- Holds refrigerant pipes steady beside a running compressor.
- Datum: x from the table's left end, y from its front, z from the floor. All in mm.
- Five pipe clips lie flat against the plane x = 1,500.3. Their 4.2 mm tapping screws sit at (y, z) = (415, 267), (300, 305), (345, 305), (345, 548) and (405, 488).
- A filter drier, 45 in diameter and 76 long, stands upright in the pipe run, centred at x 1,494, y 360, z 388.
- A solenoid valve sits in the same pipe run above the drier. Its body, 20 wide and 28 high, is centred at y 360, z 598 and reaches x 1,500.
- The bay's side panel has its inner face at x 1,522.8.
- Two brackets, on floor (z 182) and roof (z 811), have their faces in the clips' plane and offer M5 threads at y 415, z 218 and 775.
- A base flange along the side panel rises to z 206.
- Vibration at 60 Hz; warm air, damp at times, as an open condensate pan dries off 33 mm from the clips' plane.
- 1,500 a year.

The five clips share one plane, so one upright sheet can carry them all, from z 207 to 786. A flat strip 147 mm wide and 1.2 mm thick would flap with the compressor. I fold both long edges back by 18 mm, which makes a channel more than a hundred times as stiff in bending and still leaves 4.5 mm to the side panel.

The drier is the awkward neighbour, as it reaches 16 mm past the clip plane. It gets a window of 54 × 94 mm, with 4.5 mm free on each side and rounded corners, so that no sharp notch starts a crack.

The solenoid valve above it needs such room too. Its body ends 0.3 mm short of the clip plane, so against a closed sheet a twist of 2° in brazing would bring the two together, and they would rattle. It gets a second window of 30 × 38 mm with 6 mm corners, centred at y 360, z 598, which leaves 5 mm all round.

Galvanised steel is enough even beside the condensate pan, as the zinc also guards the cut edges of so thin a sheet. The clip screws form their thread in 3.2 mm holes, while the two bracket holes are 6.5 mm for M5 screws, to take up the error between floor and roof.

The part in CadQuery (millimetres):

```python
"""Pipe stay."""

import cadquery as cq

T = 1.2
LAP = 25
BASE = 181
FLOOR = BASE + T
HEAD = 811
ANGLE_HOLE = 36
TUBES = 6
TUBE_PITCH = 40
FIRST_TUBE = 22
SOCKET = 8
NIPPLE = 60
PIPE_X = 1494
LIQUID_Y = 360
LOOP_YS = (315, 385)
CLIP_Z = 305
CLIP_R = 6.3
CLIP_TAIL = 15
STAY_X, STAY_YS, STAY_BOLT_Y = PIPE_X + CLIP_R, (288, 435), 415
ANGLE_SCREWS = [(STAY_BOLT_Y, FLOOR + ANGLE_HOLE), (STAY_BOLT_Y, HEAD - ANGLE_HOLE)]
PILOT = 3.2

COLD_IN_Z = HEAD - FIRST_TUBE - (TUBES - 0.5) * TUBE_PITCH
DISCHARGE_Z = FLOOR + 100
LIQUID_TEE_Z = COLD_IN_Z - 66
DRIER_L = 94
DRIER_Z = LIQUID_TEE_Z - (SOCKET + NIPPLE + DRIER_L / 2)
SOLENOID_L = 54
SOLENOID_Z = LIQUID_TEE_Z + SOCKET + NIPPLE + SOLENOID_L / 2
CLIP_SCREWS = [  # on the discharge pipe twice, under the drier, and before each solenoid valve
    (LOOP_YS[1] + 30, DISCHARGE_Z - CLIP_TAIL),
    (LOOP_YS[0] - CLIP_TAIL, CLIP_Z),
    (LIQUID_Y - CLIP_TAIL, CLIP_Z),
    (LIQUID_Y - CLIP_TAIL, LIQUID_TEE_Z + 45),
    (LIQUID_Y + 45, LIQUID_TEE_Z - CLIP_TAIL),
]

front, back = STAY_YS
start, end = BASE + LAP + 1, HEAD - LAP

# channel, open towards +X, with its bends rounded inside and out
inside = (
    cq.Workplane("XY", origin=(STAY_X + T, front + T, start))
    .box(18, back - front - 2 * T, end - start, centered=False)
    .edges("|Z and <X")
    .fillet(T)
)
stay = (
    cq.Workplane("XY", origin=(STAY_X, front, start))
    .box(18, back - front, end - start, centered=False)
    .edges("|Z and <X")
    .fillet(2 * T)
    .cut(inside)
)

# windows for the drier and for the solenoid valve above it
for z, width, height in ((DRIER_Z, 54, DRIER_L), (SOLENOID_Z, 30, 38)):
    window = (
        cq.Workplane("YZ", origin=(STAY_X, LIQUID_Y, z))
        .rect(width, height)
        .extrude(T)
        .edges("|X")
        .fillet(6)
    )
    stay = stay.cut(window)

# screw holes
for places, d in ((ANGLE_SCREWS, 6.5), (CLIP_SCREWS, PILOT)):
    holes = cq.Workplane("YZ", origin=(STAY_X, 0, 0)).pushPoints(places).circle(d / 2).extrude(T)
    stay = stay.cut(holes)

result = stay
```
